- Body of the air valve on a solvent bottle cap; thrown away after six months. Air passes down through it at 400 ml/min.
- Datum: the cap's top face, z = 0, on the port's axis.
- Port in PTFE: 1/4-28 UNF, drilled 5.5; a 50° seat starts at -11.4, 5.5 across. PTFE flows at 10 to 12 MPa.
- Screwed in by finger to 200 N mm; 30 N pushes down from above.
- Beside it, 15.6 away: a finger-turned hexagon, 7.3 over corners, top at +7.6, with a 3.2 tube rising from it.
- Holds a rubber duckbill, tip down: flange 6.4 × 0.8, collar 5.4 × 1.5, beak 4.4 across and 6.5 long.
- Holds a filter disc 13 × 0.2, sealed all round.
- Closed for good and airtight by a lid: rim 17.3 across and 1.8 high, hollow 14.6 across and 1.8 deep underneath, 12.3 high in all, top no higher than +52.
- Radius free round the head: 11.5.
- UL 94 V-0; solvent vapour. 5,000 a year.

A shoulder on the PTFE is the obvious seal, but 7.2 across round a 6.35 thread it has only 9 mm². At 200 N mm and friction 0.12 it would press with 23 MPa, and the PTFE would flow. So the foot goes on to a 50° cone, 5.1 to 4.1, which is wedged 0.15 into the seat as the shoulder lands.

The stem rises 19.3 before it widens, which leaves fingers room over the hexagon. Inside, a step under a small bead holds the duckbill's flange, and the 5.0 bore squeezes its collar.

The head is 20.3 across. An inner wall, bored 11.2, carries the disc in a 13.3 recess with a 0.9 land to seal on. Round it, a 16.9 band grips the lid's 17.3 rim for a shear weld. Two pockets give the fingers hold.

I mould it in V-0 PP. An unscrewing sleeve forms the foot, so no parting line crosses cone or shoulder.

The part in FreeCAD (millimetres):

```python
"""Valve body."""

import FreeCAD as App
import Part
from FreeCAD import Vector
from math import radians, tan

SLOPE = tan(radians(0.5))  # draft of the foot's bore; the weld band has twice as much
CORE_DRAFT, ROOT = 0.1, 0.4  # draft over the depth of a cored pocket, and the radius in its corners
PORT_D, PORT_PITCH, TAP_DRILL = 6.35, 0.907, 5.5  # 1/4-28 UNF
SEAT_DEPTH = 11.4
SEAT_ANGLE = 25
NOSE_D = 5.2
TIP_D = 4.1
STEM_D0, STEM_D1, STEM_H, STEM_BLEND = 7.2, 8.2, 19.3, 0.8
HEAD_D, HEAD_Z, HEAD_TOP, HEAD_CHAMFER, MOUTH_D = 20.3, 23.2, 32.9, 1.1, 17.6
GRIP_D, GRIP_TOP, PAD_W, PAD_DRAFT, RAMP = 18.5, 28.6, 14.2, 7, 1.1
RECESS_TOP, RECESS_Y, RECESS_ANGLE = 24.5, 7.7, 20
FOOT_L = 7  # threaded right up to the shoulder, with no relief to weaken it
CONE_PRELOAD = 0.15  # how far the cone is wedged into the seat, along its axis, when the shoulder lands
LID_Z, ROOM_D, ROOM_Z = 30.7, 16.3, 23.6
WELD_D, WELD_H = 16.9, 0.9  # shear joint: the lid's rim melts down this band to the step; both are drawn whole
WALL_OD, WALL_ID, WALL_TOP, FLOOR_Z = 14.1, 11.2, 32, 22.2  # inner wall under the filter
FILTER_SEAT_D = 13.3
FILTER_Z = 31.5
BEAK_Z, CATCH, BORE_LEAD_IN = 20, 0.15, 0.25  # seat of the beak's flange, under a bead
BORE_D1, BORE_D0, FOOT_BORE, FOOT_TOP = 5, 4.4, 2.5, 1.5
CONE_Z = -SEAT_DEPTH - (TAP_DRILL - TIP_D) / 2 / tan(radians(SEAT_ANGLE)) - CONE_PRELOAD
BEAK_FLANGE_D = 6.4
BEAK_FLANGE_T = 0.8


def turn(*points):
    """Revolves an outline of (radius, z) about the z axis."""
    outline = Part.makePolygon([Vector(r, 0, z) for r, z in points + points[:1]])
    return Part.Face(outline).revolve(Vector(0, 0, 0), Vector(0, 0, 1), 360)


def prism(*points):
    """Extrudes an outline of (x, y) from z = 0 to the top of the head."""
    outline = Part.makePolygon([Vector(x, y, 0) for x, y in points + points[:1]])
    return Part.Face(outline).extrude(Vector(0, 0, HEAD_TOP))


def circle_at(part, r, z):
    """The round edge of that radius and height."""
    circles = [e for e in part.Edges if isinstance(e.Curve, Part.Circle)]
    return min(circles, key=lambda e: abs(e.Curve.Radius - r) + abs(e.Curve.Center.z - z))


head, grip, seat, catch = HEAD_D / 2, GRIP_D / 2, BEAK_FLANGE_D / 2, BEAK_Z + BEAK_FLANGE_T
thread, run_out, weld_top = PORT_D / 2, PORT_PITCH / 2, LID_Z + WELD_H
nose = NOSE_D / 2 - CORE_DRAFT / 2

body = turn(
    (0, CONE_Z), (TIP_D / 2, CONE_Z), (nose, CONE_Z + (nose - TIP_D / 2) / tan(radians(SEAT_ANGLE))),  # sealing cone
    (NOSE_D / 2, -FOOT_L), (thread, run_out - FOOT_L), (thread, 0),
    (STEM_D0 / 2, 0), (STEM_D1 / 2, STEM_H), (head, HEAD_Z),
    (head, HEAD_TOP - HEAD_CHAMFER), (head - HEAD_CHAMFER, HEAD_TOP), (0, HEAD_TOP))
body = body.makeFillet(STEM_BLEND, [e for e in body.Edges if isinstance(e.Curve, Part.Circle)
                                    and STEM_H - 0.01 < e.Curve.Center.z < HEAD_Z + 0.01])

# two grip pockets, between two pads
ring = turn((grip, STEM_H), (head + 1, STEM_H), (head + 1, GRIP_TOP + 2 * RAMP), (grip, GRIP_TOP))
ring = ring.rotated(Vector(0, 0, 0), Vector(0, 0, 1), 90)  # keeps the seam out of the pockets
pad, pad_end = PAD_W / 2, PAD_W / 2 - HEAD_D * tan(radians(PAD_DRAFT))
pads = prism((pad, 0), (pad_end, HEAD_D), (-pad_end, HEAD_D), (-pad, 0), (-pad_end, -HEAD_D), (pad_end, -HEAD_D))
body = body.cut(ring.cut(pads))

# a recess with sloping sides in each pad
ring = turn((grip, STEM_H), (head + 1, STEM_H), (head + 1, RECESS_TOP + 3 * RAMP), (grip, RECESS_TOP))
recess_end = RECESS_Y + head * tan(radians(RECESS_ANGLE))
recess = ring.common(prism((0, RECESS_Y), (head, recess_end), (-head, recess_end)))
body = body.cut(recess).cut(recess.rotated(Vector(0, 0, 0), Vector(0, 0, 1), 180))

body = body.cut(turn(
    (0, CONE_Z), (FOOT_BORE / 2 + (FOOT_TOP - CONE_Z) * SLOPE, CONE_Z), (FOOT_BORE / 2, FOOT_TOP), (BORE_D0 / 2, FOOT_TOP + 1),
    (BORE_D1 / 2, BEAK_Z - BORE_LEAD_IN), (BORE_D1 / 2 + BORE_LEAD_IN, BEAK_Z),
    (seat - CORE_DRAFT / 2, BEAK_Z), (seat, catch), (seat - CATCH, catch + 2 * CATCH),  # seat and bead for the beak
    (WALL_ID / 2 - CORE_DRAFT, FLOOR_Z), (WALL_ID / 2, FILTER_Z), (FILTER_SEAT_D / 2, FILTER_Z),  # inner wall and filter seat
    (FILTER_SEAT_D / 2, WALL_TOP), (WALL_OD / 2, WALL_TOP), (WALL_OD / 2 + CORE_DRAFT, ROOM_Z),
    (ROOM_D / 2 - CORE_DRAFT, ROOM_Z), (ROOM_D / 2, LID_Z),
    (WELD_D / 2, LID_Z), (WELD_D / 2 + 2 * WELD_H * SLOPE, weld_top),  # step and weld band
    (MOUTH_D / 2 - 2 * WELD_H * SLOPE, weld_top + (MOUTH_D - WELD_D) / 2),  # lead-in, which centres the lid
    (MOUTH_D / 2, HEAD_TOP), (0, HEAD_TOP)))
body = body.makeFillet(ROOT, [circle_at(body, d / 2, z) for d, z in ((WALL_ID, FLOOR_Z), (WALL_OD, ROOM_Z), (ROOM_D, ROOM_Z))])

result = body
Part.show(result)
```
